Your part joins the right elbow drive to the forearm's twist drive. We build 100 a year.

With the arm hanging, the datum is the elbow axis in the arm's middle plane. The elbow output lies 43.5 mm outward and faces outward: a 16 mm pilot, six M4 threads on a 31.5 mm circle, and a 3 mm dowel 15.75 mm below the axis. The elbow drive fills the space inward of it, and its mounting ring, 86 mm across, ends 42 mm outward. The part swings round it through 150°.

The forearm's axis runs down, 20 mm behind the elbow axis. Its output faces up, 52 mm below the datum: an 8 mm pilot, four M3 threads on a 14.5 mm circle, and a 2 mm dowel 7.25 mm ahead of its centre. That drive's own bearing is too small for the forearm's bending moment, so a needle thrust bearing, 35 × 52 × 4 mm, stands round the output on a face 53.5 mm below the datum.

The elbow peaks at 70 N m.

The forearm must swing under the elbow drive, so the part is a plate on the drive's outer side with a shelf that reaches back beneath it. I mill it in one piece from 7075-T6.

The plate is 6 mm thick, with a 34 mm radius round the elbow axis. The shelf's top is 44 mm below that axis, 1 mm outside the drive's ring. With the forearm's output at 52, the shelf is 8 mm thick.

A groove 2.48 mm deep in its underside takes the thrust bearing. That is 0.02 mm less than the bearing needs, so tightening the output screws preloads it. The bending moment then presses on the needles and only pulls lengthwise on the twist drive's bearing.

A fixed depth couldn't ensure that preload: the races and the drive's parts vary by several hundredths of a millimetre, and any slack leaves the moment to the drive's own small bearing. So 2.48 mm is only the nominal depth, and the groove is finished last, after anodising. We measure on each forearm how far the thrust bearing stands above the output face, and mill the groove 0.02 mm shallower than that, to within 0.01 mm. Bracket and forearm are then marked as a pair. A new bearing or twist drive must be measured again, and if the bearing then stands lower, it needs a new bracket.

The narrowest part is the shelf's root at the plate, 34 × 8 mm. The full 70 N m twists it at about 70,000 / (0.285 × 34 × 8²) = 113 MPa. Further inward the groove leaves only 5.5 mm of thickness, so the shelf flares to a 28 mm radius round the bearing. It is still weakest there: about 17 mm from the bearing's centre it is 45 mm wide, and without counting its thicker rims the stress is 70,000 / (0.307 × 45 × 5.5²) = 168 MPa. 7075-T6 yields in shear at about 290 MPa.

The inner corner between plate and shelf has a 1 mm radius, because the whole twist passes there and a crack could start from a sharp corner. The radius begins 42.5 mm outward, 0.5 mm beyond the end of the drive's ring, so it clears the ring throughout the swing.

The model, in CadQuery:

```python
"""Elbow bracket right."""

import math
import cadquery as cq

ELBOW_AHEAD = 20
CLEARANCE = {3: 3.4, 4: 4.5}  # ISO 273
SUNK_HEAD_D = 8.96
ARM_NOSE = 5  # the pilot's height, and the thickness of the wall that it is mounted in
ARM_PILOT_D, ARM_DOWEL_D = 16, 3
ARM_OUTPUT = (6, 4, 31.5)  # screws, thread, circle
WRIST_PILOT_D, WRIST_DOWEL_D = 8, 2
WRIST_OUTPUT = (4, 3, 14.5)  # screws, thread, circle
OUTPUT_PROUD = 1.5
UPPER_ARM_X = 37
FOREARM_FACE = -52
FOREARM_SHELF_T = 8
ELBOW_DISC_R = 34
ELBOW_DISC_T = 6
ELBOW_FILLET = 1  # between plate and shelf
FOREARM_THRUST = (35, 52, 4)
THRUST_PRELOAD = 0.02


def polar(radius, angle, centre=(0, 0)):
    return centre[0] + radius * math.cos(math.radians(angle)), centre[1] + radius * math.sin(math.radians(angle))


def belt(workplane, *wheels):
    """The outline of a belt laid anticlockwise round wheels (u, v, radius); a negative radius is a hollow, 0 a sharp corner."""
    spans = []
    for (u0, v0, r0), (u1, v1, r1) in zip(wheels, wheels[1:] + wheels[:1]):
        normal = math.degrees(math.atan2(v1 - v0, u1 - u0) - math.acos((r0 - r1) / math.hypot(u1 - u0, v1 - v0)))
        spans.append((polar(r0, normal, (u0, v0)), polar(r1, normal, (u1, v1)), normal))
    sketch = workplane.moveTo(*spans[-1][1])
    for (u, v, r), before, after in zip(wheels, spans[-1:] + spans, spans):
        if r:
            turn = (after[2] - before[2]) % 360 - (360 if r < 0 else 0)
            sketch = sketch.threePointArc(polar(r, before[2] + turn / 2, (u, v)), after[0])
        sketch = sketch.lineTo(*after[1])
    return sketch.close()


def output_holes(count, circle):
    """The places of the screws in a drive's output flange: radius, start, angle, count."""
    return circle / 2, 90 + 180 / count, 360, count


def make_elbow_bracket_left():
    """The forearm leans on the thrust bearing in its shelf, so that its moment only pulls along the twist drive's roller bearing: at the elbow's peak 70 N m over the needles' 22 mm radius, or 3.2 kN, of the 7 kN that it bears lengthwise."""
    face = UPPER_ARM_X + ARM_NOSE + OUTPUT_PROUD
    near, far, (bore, outside, high) = ELBOW_AHEAD - 17, ELBOW_AHEAD + 17, FOREARM_THRUST
    top = FOREARM_FACE + FOREARM_SHELF_T

    plate = belt(
        cq.Workplane("YZ", origin=(face - 2 * ELBOW_FILLET, 0, 0)),
        (0, 0, ELBOW_DISC_R),
        (near - 9, top + 0.5, -9),
        (near, FOREARM_FACE, 0),
        (far, FOREARM_FACE, 0),
        (far, top, 0),
    ).extrude(ELBOW_DISC_T + 2 * ELBOW_FILLET)
    shelf = belt(
        cq.Workplane("XY", origin=(0, 0, FOREARM_FACE)),
        (0, ELBOW_AHEAD, outside / 2 + 2),
        (face - 9, near - 20, -20),
        (face, near, 0),
        (face, far, 0),
        (face - 9, far + 20, -20),
    ).extrude(FOREARM_SHELF_T)

    # cuts the plate back to its face, but for the fillet
    inside = (
        cq.Workplane("XZ")
        .moveTo(-60, top)
        .lineTo(face - ELBOW_FILLET, top)
        .tangentArcPoint((ELBOW_FILLET, ELBOW_FILLET))
        .lineTo(face, 60)
        .lineTo(-60, 60)
        .close()
        .extrude(100, both=True)
    )
    # nominal; finished to the height measured on its own forearm
    thrust_seat = (
        cq.Workplane("XY", origin=(0, ELBOW_AHEAD, FOREARM_FACE))
        .circle((outside + 0.6) / 2)
        .circle((bore - 0.2) / 2)
        .extrude(high - OUTPUT_PROUD - THRUST_PRELOAD)
    )
    bracket = plate.union(shelf).cut(inside).cut(thrust_seat)

    # The pilot bore, dowel hole and screw holes that fit a drive's output flange
    count, d, circle = ARM_OUTPUT
    bracket = (
        bracket.copyWorkplane(cq.Workplane("YZ", origin=(face + ELBOW_DISC_T, 0, 0)))
        .pushPoints([(0, 0)])
        .hole(ARM_PILOT_D)
        .pushPoints([(0, -circle / 2)])
        .hole(ARM_DOWEL_D)
        .polarArray(*output_holes(count, circle))
        .cskHole(CLEARANCE[d], SUNK_HEAD_D, 90)
    )
    count, d, circle = WRIST_OUTPUT
    return (
        bracket.copyWorkplane(cq.Workplane("XY", origin=(0, ELBOW_AHEAD, top)))
        .pushPoints([(0, 0)])
        .hole(WRIST_PILOT_D)
        .pushPoints([(0, -circle / 2)])
        .hole(WRIST_DOWEL_D)
        .polarArray(*output_holes(count, circle))
        .hole(CLEARANCE[d])
    )


part = make_elbow_bracket_left()

result = cq.Workplane(obj=part.val().mirror("YZ"))
```
